The soft wrap for the right thigh of an exoskeleton spreads the cuff's pull round the leg, over trousers.

Heights are above the knee axis. The leg's form measures 132 × 145 at 20 mm and 173 × 185 at 350 mm. On its outer side lies a metal shell, from 84 to 274 high and up to 171 round the leg. The strut holds this shell through a block 36 wide, 92 high and 5 thick, centred at 166. The wrap goes between shell and strut, and must let the block through. Vent holes in the shell, ahead of the block, should stay open.

On the inner side, two 75 mm straps with loops close the cuff at heights of 103 and 198. They must be able to draw the ends together. Edges get a folded tape that adds 1.5 mm.

The knee bends to 125°, and the wearer sits in it. We need 200 a year.

Soft, adjustable and only 5 mm of room: that points to a single layer of 3 mm fabric with a pile face, cut flat from a pattern. The pile lets hook tape grip anywhere, so the straps' free ends need no fixed positions. The wrap is bonded to the shell's outer face.

One window does two jobs. It starts 20 mm behind the strut's line, so the mounting block reaches the shell, and runs forward over the vents. Its lower edge slopes towards a front corner at 87, and its upper edge towards one at 245, before they are rounded. With these corners at 103 and 236, the taped edge would shut two of the 3 mm holes: one 24 ahead of the strut's line at a height of 101, and one 66 ahead at 248. Both edges pass at least 4 mm from the middles of these holes. The tape takes 1.5 of that and the hole's radius 1.5, so 1 mm stays free. Above the window the fabric runs through. A slit there on the strut's line, about 46 long, would be crossed only by the edge tapes, at its top and its foot, and the upper band would pass its pull on only through them and its bond to the shell.

Each end has two tabs, 72 high, which the edge tape brings to the straps' 75. A notch between them lets each strap pull by itself. The ends stop 9 mm short of the closure's middle, so there is a gap to draw in.

On the outer side the wrap runs from about 62 to 307 above the knee. At the back its lower edge climbs to about 140, which leaves the hollow of the knee free when the wearer sits.

The model, in build123d:

```python
"""Thigh wrap right."""

import functools
import math
from build123d import *

RIGHT, LEFT = SIDES = (-1, 1)


def polar(r, angle):
    return (r * math.cos(math.radians(angle)), r * math.sin(math.radians(angle)))


SEAT_T = 5
WRAP_T = 3
BINDING_OUT = 1.5
STRAP_W = 75
TAB_GAP = 9
TAB_R = 7
THIGH_FORM = dict(heights=(20, 350), radius=44, closure=4, flats=[(0, 67, 87), (45, 74, 93), (88, 72, 92), (130, 70, 90), (172, 63, 83), (225, 69, 89), (272, 72, 92), (315, 74, 93)])
THIGH_LOOPS, THIGH_NOTCH = (103, 198), (22, 6)  # heights of the two loops; depth and radius of the notch between them
THIGH_TOP = [(150, 250, 250), (20, 311, 90), (-110, 292, 150)]  # the wrap's edges, from the front round to the back
THIGH_FOOT = [(110, 62, 250), (-28, 63, 50), (-108, 146, 30), (-165, 132, 40)]
THIGH_WINDOW = [(-20, 101, 8), (132, 87, 66), (124, 245, 76), (-20, 264, 8)]  # its front corners keep the edge tape 1 clear of the shell's vents
UP = (Align.CENTER, Align.CENTER, Align.MIN)


def rounded(corners):
    """A closed outline with a radius at each corner."""
    with BuildSketch() as sketch:
        with BuildLine():
            FilletPolyline(*[c[:2] for c in corners], radius=[c[2] for c in corners], close=True)
        make_face()
    return sketch.sketch


class Cuff:
    """The tapered form that a cuff's layers are bent round: flats with bends of one radius between them.
    On a pattern, u runs ahead from the strut and v up the leg; w is measured outward from the wrap's inner face."""

    def __init__(self, inner_face, heights, radius, closure, flats):
        self.radius, self.rims = radius, []
        for k, y in enumerate(heights, 1):
            middle, rim = Vector(0, y, inner_face - flats[0][k]), []
            for a, b in zip(flats, flats[1:] + flats[:1]):
                (ca, sa), (cb, sb), ha, hb = polar(1, a[0]), polar(1, b[0]), a[k] - radius, b[k] - radius
                rim.append(middle + Vector(ha * cb - hb * ca, 0, ha * sb - hb * sa) / (sb * ca - sa * cb))
            self.rims.append(rim)
        edges = [(low, (high - low).normalized()) for low, high in zip(*self.rims)]
        normals = [(edges[k][0] - edges[k - 1][0]).cross(edges[k][1]).normalized() * -1 for k in range(len(flats))]
        self.chains = {}
        for way, order in ((1, range(closure)), (-1, range(-1, closure - len(flats) - 1, -1))):
            origin, u, v, n = Vector(0, 0, inner_face), Vector(-1, 0, 0), Vector(0, 1, 0), Vector(0, 0, 1)
            chain = self.chains[way] = []
            for k in order:
                at, axis = edges[k]
                line, along = Vector((at - origin).dot(u), (at - origin).dot(v)), Vector(axis.dot(u), axis.dot(v))
                onward, angle = Vector(along.Y, -along.X) * way, n.get_angle(normals[k + (way > 0)])
                chain.append(((origin, u, v, n), (line, along, onward, math.radians(angle), at, axis)))
                u, v, n = (d.rotate(Axis((0, 0, 0), axis), -way * angle) for d in (u, v, n))
                past = line + onward * radius * math.radians(angle)
                origin = at + n * radius - u * past.X - v * past.Y
            chain.append(((origin, u, v, n), None))

    def point(self, flat, w):
        """Where a point of the pattern lies on the leg."""
        for (origin, u, v, n), bend in self.chains[1 if flat.X >= 0 else -1]:
            if not bend or (past := (flat - bend[0]).dot(bend[2])) <= 0:
                return origin + u * flat.X + v * flat.Y + n * w
            line, along, onward, angle, at, axis = bend
            if (turned := past / self.radius) < angle:
                out = n * math.cos(turned) + (u * onward.X + v * onward.Y) * math.sin(turned)
                return at + axis * (flat - line).dot(along) + out * (self.radius + w)

    def closure(self, height):
        """A place on the flat where the wrap's ends meet, at that height of the leg: x across it to the back, z along it, y inward."""
        (back, front), normal = [self.chains[way][-2][1][4:] for way in SIDES], self.chains[1][-1][0][3]
        a, b = (at + axis * ((height - at.Y - normal.Y * self.radius) / axis.Y) for at, axis in (back, front))
        across = (a - b).normalized()
        return Plane((a + b) / 2 + normal * self.radius, across, normal.cross(across))

    def on_closure(self, way, height, across):
        """The pattern's point that lies at that height, so far short of the closure's middle."""
        origin, u, v, _ = self.chains[way][-1][0]
        point = self.closure(height).from_local_coords((-way * across, 0, 0)) - origin
        return (point.dot(u), point.dot(v))

    def behind(self, height, bends):
        """The way from the closure's middle round the back, at that height: the length of each flat, and the angle of the bend after it."""
        point, found = Vector(self.on_closure(-1, height, 0)), []
        for _, (line, _, onward, angle, *_) in self.chains[-1][-2::-1][:bends]:
            past = (point - line).dot(onward)
            found.append((past - self.radius * angle, math.degrees(angle)))
            point -= onward * past
        return found

    def pattern(self, top, foot, loops, notch):
        """A wrap: each end has a tab for each loop, and a notch between them."""
        half, ends = STRAP_W / 2 - BINDING_OUT, {}
        for way in SIDES:
            low, high = ([(*self.on_closure(way, y + s * half, TAB_GAP), TAB_R) for s in SIDES] for y in loops)
            ends[way] = [*low, (*self.on_closure(way, sum(loops) / 2, TAB_GAP + notch[0]), notch[1]), *high]
        return rounded([*ends[1], *top, *ends[-1][::-1], *foot[::-1]])

    def layer(self, pattern, w0, w1, holes=()):
        """The pattern bent round the form between w0 and w1, with its edges square to the sheet; holes are (u, v, diameter)."""
        low, high = self.rims
        core = Solid(Shell([Face(Wire.make_polygon(p)) for p in (low, high, *((low[k - 1], low[k], high[k], high[k - 1]) for k in range(len(low))))]))
        outer, inner = (core.offset_3d([], self.radius + w, kind=Kind.ARC) for w in (w1, w0))
        sheet, face = outer - inner, pattern.face()
        rim = face.outer_wire().edges().sort_by(SortBy.LENGTH)[-1]
        inside = next(p for s in SIDES if face.is_inside(p := rim @ 0.5 + (rim % 0.5).cross(Vector(0, 0, s))))
        for wire in face.wires():
            walls = []
            for edge in wire.edges():
                count = max(round(edge.length / 10), 5)
                lines = [Edge.make_spline([self.point(edge @ (k / count), w) for k in range(count + 1)], parameters=list(range(count + 1))) for w in (w0 - 1, w1 + 1)]
                walls.append(Face.make_surface_from_curves(*lines))
            sheet = next(s for s in sheet.split(Shell(walls), Keep.ALL) if s.is_inside(self.point(inside, (w0 + w1) / 2)))
        with BuildPart() as piece:
            add(sheet)
            for d in {hole[2] for hole in holes}:
                ends = [[self.point(Vector(u, v), w) for w in (w0 - 1, w1 + 1)] for u, v, size in holes if size == d]
                with Locations(*[Plane(a, z_dir=b - a) for a, b in ends]):
                    Cylinder(d / 2, w1 - w0 + 2, align=UP, mode=Mode.SUBTRACT)
        return piece.part


THIGH_CUFF = Cuff(-SEAT_T, **THIGH_FORM)


def thigh_outline():
    return THIGH_CUFF.pattern(THIGH_TOP, THIGH_FOOT, THIGH_LOOPS, THIGH_NOTCH)


def thigh_wrap_pattern():
    with BuildSketch() as pattern:
        add(thigh_outline())
        add(rounded(THIGH_WINDOW), mode=Mode.SUBTRACT)
    return pattern.sketch


WRAP = (0, WRAP_T)


@functools.cache
def make_thigh_wrap_left():
    return THIGH_CUFF.layer(thigh_wrap_pattern(), *WRAP)


part = make_thigh_wrap_left()

with BuildPart() as mirrored:
    add(part.mirror(Plane.YZ))

result = mirrored.part
```
